This panel closes the nose of a tracked carrier round its front wall, which is 570 mm wide and 816 mm high above ground; measured from the wall's front face, the machine's middle and the ground, hitch parts stand forward from the wall within ±257 mm and up to 805 mm. The highest are two 15 mm lugs, welded to the wall at ±28.5 mm. The fenders' front ends lie between 433 and 445 mm high, the side cheeks at ±485 mm there and ±515 mm at 820 mm, their rounded tops starting at about ±475 mm, and the hood begins 101 mm behind the wall's face, 895 mm high, sloping at 26°. The panel carries a ledge for the hood and doors on two M6 screws, 66 mm back at ±425 mm, and two covers of 106 × 102 mm centred at ±345 mm, 757 mm high, each with seven M4 screws. It meets mud and branches; 30 a year.

One 4 mm sheet of S355, laser-cut and folded once, makes both the upright front and the start of the slope. The fold turns 64° with an inside radius of 40 mm, so no weld runs along the exposed front edge. The sheet stops 3 mm short of the hood.

An opening 544 mm wide, which ends 806 mm above ground, lets the hitch parts through. Its edges overlap the front wall by 13 mm at each side and 10 mm at the top, which gives room for a fillet weld. A straight top edge, though, passes only 1 mm above the two lugs, where the weld round their ends needs about 6 mm, so the sheet would not lie flat on the wall. The opening therefore has a notch in its middle, 90 mm wide and up to 813 mm above ground, which clears the lugs by 8 mm above and 9 mm at each side; there the sheet still overlaps the wall by 3 mm, and is welded from behind along the wall's top. The lower edge covers the fenders' ends.

Behind each cover is a 72 × 60 mm opening. The M4 threads are cut straight into the sheet, where 4 mm gives more than five turns. The ledge's screws pass through 6.6 mm holes.

The part in CadQuery (millimetres):

```python
"""Nose plate, where it stands on the machine: x runs back, with the wall's front face at x = 434, y to the right from the middle, and z up from the ground."""

import math
import cadquery as cq

SIDES = (-1, 1)  # left, right
NOSE_X = 430
TUB_Y = 260
FENDER_Z = 445
FENDER_RISE = 2.5
FENDER_T = 12
NOSE_COVER, NOSE_COVER_SCREWS = (345, 757), [(-14, 40), (14, 40), (-44, 0), (44, 0), (-36, -40), (0, -40), (36, -40)]
SKIN_T, SKIN_R = 4, 40
HOOD_X0 = 535
HOOD_Z = 1166
SLOPE_X = 1090
SLOPE = 26
SEAM = 3
SKIN_LOW = (483, 400)
CREASE = (516, 825)
LEDGE_SCREWS = [(-39, -425), (-39, 425)]


def fender_z(x):
    return FENDER_Z + (x - NOSE_X) * math.tan(math.radians(FENDER_RISE))


def slope_z(x):
    return HOOD_Z - (SLOPE_X - x) * math.tan(math.radians(SLOPE))


HOOD_SLOPE = cq.Plane(
    origin=(HOOD_X0, 0, slope_z(HOOD_X0)),
    xDir=(math.cos(math.radians(SLOPE)), 0, math.sin(math.radians(SLOPE))),
    normal=(-math.sin(math.radians(SLOPE)), 0, math.cos(math.radians(SLOPE))),
)


def window(y0, y1, z0, z1, r):
    """A cutter with rounded corners, through the front of the nose."""
    return (
        cq.Workplane("YZ", origin=(NOSE_X, (y0 + y1) / 2, (z0 + z1) / 2))
        .box(y1 - y0, z1 - z0, 20)
        .edges("|X")
        .fillet(r)
    )


def nose_skin():
    """The inside of the nose: its front, its slope and its two leaning cheeks, with rounded edges round the slope."""
    x0, x1 = NOSE_X + SKIN_T, HOOD_X0 - SEAM
    low = fender_z(x0) - FENDER_T
    top = (2 * CREASE[0] - SKIN_LOW[0] - 4, 2 * CREASE[1] - SKIN_LOW[1])
    side = (
        cq.Workplane("XZ")
        .polyline([(x0, low), (x1, low), (x1, slope_z(x1)), (x0, slope_z(x0))])
        .close()
        .extrude(600, both=True)
    )
    return (
        cq.Workplane("YZ", origin=(x0, 0, 0))
        .polyline([SKIN_LOW, top, (-top[0], top[1]), (-SKIN_LOW[0], SKIN_LOW[1])])
        .close()
        .extrude(x1 - x0)
        .intersect(side)
        .edges()
        .filter(lambda e: e.Center().z > 800 and e.Center().x < x1 - 1)
        .fillet(SKIN_R)
    )


# the front, the bend and the slope, each as sheet laid on the outside of the skin
faces = (
    nose_skin()
    .faces()
    .filter(lambda f: abs(f.Center().y) < 1 and f.Center().x < HOOD_X0 - SEAM - 1 and f.Center().z > FENDER_Z)
)
piece = cq.Workplane("XY")
for face in faces.vals():
    if face.geomType() == "PLANE":
        sheet = cq.Solid.extrudeLinear(face, face.normalAt() * SKIN_T)
    else:
        sheet = face.thicken(SKIN_T)
    piece = piece.add(sheet)
piece = piece.combine()

piece = piece.cut(window(-TUB_Y - 12, TUB_Y + 12, 300, 806, 12))
piece = piece.cut(window(-45, 45, 700, 813, 5))  # a notch for the weld round the wall's two lugs
for s in SIDES:
    y, z = s * NOSE_COVER[0], NOSE_COVER[1]
    piece = piece.cut(window(y - 36, y + 36, z - 30, z + 30, 8))
    piece = piece.cut(
        cq.Workplane("YZ", origin=(NOSE_X, y, z)).pushPoints(NOSE_COVER_SCREWS).circle(4 / 2).extrude(10, both=True)
    )
piece = piece.cut(cq.Workplane(HOOD_SLOPE).pushPoints(LEDGE_SCREWS).circle(6.6 / 2).extrude(10, both=True))

result = piece
```
